- Closes the cell room of a drone's battery and guides its two latch catches.
- Datum: x = y = 0 on the catches' common line, z = 0 at the joint of case and lid; y points aft.
- Cells: 4.2 kg, 81 mm wide, from y = -60 to 111.6, tops at z = -5. A foam pad on them needs 3 mm.
- Case: inner walls at x = ±43.
- Lid: inside 58 mm high at y = -52 and 22 mm at y = 82. A hand well comes down to z = 23 over the catches, and to z = 0 from y = 10 to 64 within x = ±28.
- Catches: 14 mm wide, 22.4 mm high, backs at x = ±20, sliding 4.5 mm inward. Each has an 8 mm spring that ends near x = 0 at z = 11.2.
- Rain enters past the catches at x = ±45; it must run out again and never reach the cells.
- Cells push up with 124 N at 3 g. The part must not feed a fire.
- 12,000 a year.

Rain and cells have to be kept apart, so the catches get a tunnel of their own. Two 2 mm walls stand 14.4 mm apart, which gives the catches 0.2 mm each side. Their tops follow the inside of the lid, mostly 0.15 mm short of it for a bead of sealant. The tunnel is open at both ends, so water leaves the way it came.

The floor is a 2 mm plate with its underside at z = -2, which leaves the foam its 3 mm. It is 85.7 mm wide, 0.15 mm clear of the case on each side for the same sealant.

A 2.2 mm wall across the middle backs both springs. Low stops at x = ±15.5 end the catches' 4.5 mm of travel.

Two cross ribs at y = -52 and 82 reach up to the lid and pass it the cells' 124 N. All ribs stand upright, so the part draws straight from the mould. The flame-retardant grade of PC-ABS answers the fire demand.

The model, in OpenSCAD:

```openscad
// Cell deck. Holds the cells down, and guides the two catches in a tunnel that is walled off from the cells and drains outward.
//
// Drawn in the drone's coordinates: the brief's datum lies at x = 0, y = 38 (LATCH_Y), z = 356 (LATCH_Z).

$fn = 96;

WALL = 2;
DRAFT = 1;
PLAY = 0.2;
LATCH_Y = 38;
LATCH_Z = 356;
PACK_X = 45;
PACK_R = 4;
PACK_SLOPE = [5, 411, 75];  // y, z, rise of the normal
PACK_TOP = 416;
PACK_BOTTOM = 330;
GRIP_FLOOR = 381;
GRIP_WELL = [-30, 30, 22, 104];  // x0, x1, y0, y1
GRIP_R = 8;
GRIP_DRAFT = 3;
CELLS = 13;
CELL_Y = 13.2;
CELL_FRONT = -22;
DECK_PROPS_Y = [-14, 120];
SEALANT = 0.15;  // the bead that joins the catches' tunnel to the case and the lid
CELL_REAR = CELL_FRONT + CELLS * CELL_Y;
DECK_X = PACK_X - WALL - SEALANT;
DECK_R = 3;
CATCH_W = 14;
CATCH_BACK = 20;
CATCH_TRAVEL = 4.5;
RIB_DRAFT = 0.5;
PRISM_TOP = 420;  // above the lid

top = GRIP_FLOOR - WALL;
guide = CATCH_W / 2 + PLAY;

// The lid's side and slope, moved inward by PACK_R
function side_x(z) = PACK_X - PACK_R / cos(DRAFT) - (z - LATCH_Z) * tan(DRAFT);
function slope_z(y) = PACK_SLOPE[1] - PACK_R / sin(PACK_SLOPE[2]) - (y - PACK_SLOPE[0]) / tan(PACK_SLOPE[2]);

ridge_z = PACK_TOP - PACK_R;
ridge_y = PACK_SLOPE[0] + (slope_z(PACK_SLOPE[0]) - ridge_z) * tan(PACK_SLOPE[2]);

// A block centred on x, y that narrows from z0 to z1 by its taper
module prism(w, d, x, y, z0, z1, taper = 0) {
    inset = 2 * (z1 - z0) * tan(taper);
    translate([x, y, z0])
        linear_extrude(height = z1 - z0, scale = [(w - inset) / w, (d - inset) / d])
            square([w, d], center = true);
}

// A block with rounded corners; r1 and r2 are the corners' radii at the bottom and the top
module rounded_prism(x0, x1, y0, y1, z0, z1, r1, r2)
    hull()
        for (x = [x0, x1], y = [y0, y1])
            translate([x, y, z0]) cylinder(h = z1 - z0, r1 = r1, r2 = r2);

module rod(a, b, r) {
    d = b - a;
    translate(a)
        rotate([0, acos(d[2] / norm(d)), atan2(d[1], d[0])])
            cylinder(h = norm(d), r = r);
}

// The room inside the lid, above the cells, at a wall of `inset`
module lid_room(inset) {
    r = PACK_R - inset;
    profile = [
        [CELL_FRONT, PACK_BOTTOM + PACK_R],
        [CELL_FRONT, ridge_z],
        [ridge_y, ridge_z],
        [CELL_REAR, slope_z(CELL_REAR)],
        [CELL_REAR, PACK_BOTTOM + PACK_R]
    ];
    hull()
        for (i = [0 : len(profile) - 1]) {
            p = profile[i];
            q = profile[(i + 1) % len(profile)];
            rod([-side_x(p[1]), p[0], p[1]], [side_x(p[1]), p[0], p[1]], r);
            for (s = [-1, 1])
                rod([s * side_x(p[1]), p[0], p[1]], [s * side_x(q[1]), q[0], q[1]], r);
        }
}

// The grip well with its wall, above the tunnel's top
module grip_well(wall)
    rounded_prism(GRIP_WELL[0] + GRIP_R, GRIP_WELL[1] - GRIP_R,
                  GRIP_WELL[2] + GRIP_R, GRIP_WELL[3] - GRIP_R,
                  top, PRISM_TOP,
                  GRIP_R + wall - (PRISM_TOP - top) * tan(GRIP_DRAFT), GRIP_R + wall);

module plate()
    rounded_prism(-DECK_X + DECK_R, DECK_X - DECK_R,
                  CELL_FRONT + DECK_R, CELL_REAR - DECK_R,
                  LATCH_Z - WALL, LATCH_Z,
                  DECK_R, DECK_R - WALL * tan(DRAFT));

// the tunnel's walls follow the inside of the lid
module tunnel_walls()
    difference() {
        intersection() {
            for (s = [-1, 1])
                prism(2 * PACK_X, 2, 0, LATCH_Y + s * (guide + 1), LATCH_Z, PRISM_TOP, RIB_DRAFT);
            lid_room(WALL + SEALANT);
        }
        grip_well(WALL + SEALANT);
    }

module props()
    intersection() {
        for (y = DECK_PROPS_Y)
            prism(44, 2.4, 0, y, LATCH_Z, PRISM_TOP, RIB_DRAFT);
        lid_room(WALL);
    }

union() {
    plate();
    tunnel_walls();
    prism(2.2, 2 * guide + 2, 0, LATCH_Y, LATCH_Z, top, RIB_DRAFT);  // the springs' seat
    for (s = [-1, 1])
        prism(2, guide, s * (CATCH_BACK - CATCH_TRAVEL - 1), LATCH_Y, LATCH_Z, LATCH_Z + 3);  // inner stops
    props();
}
```
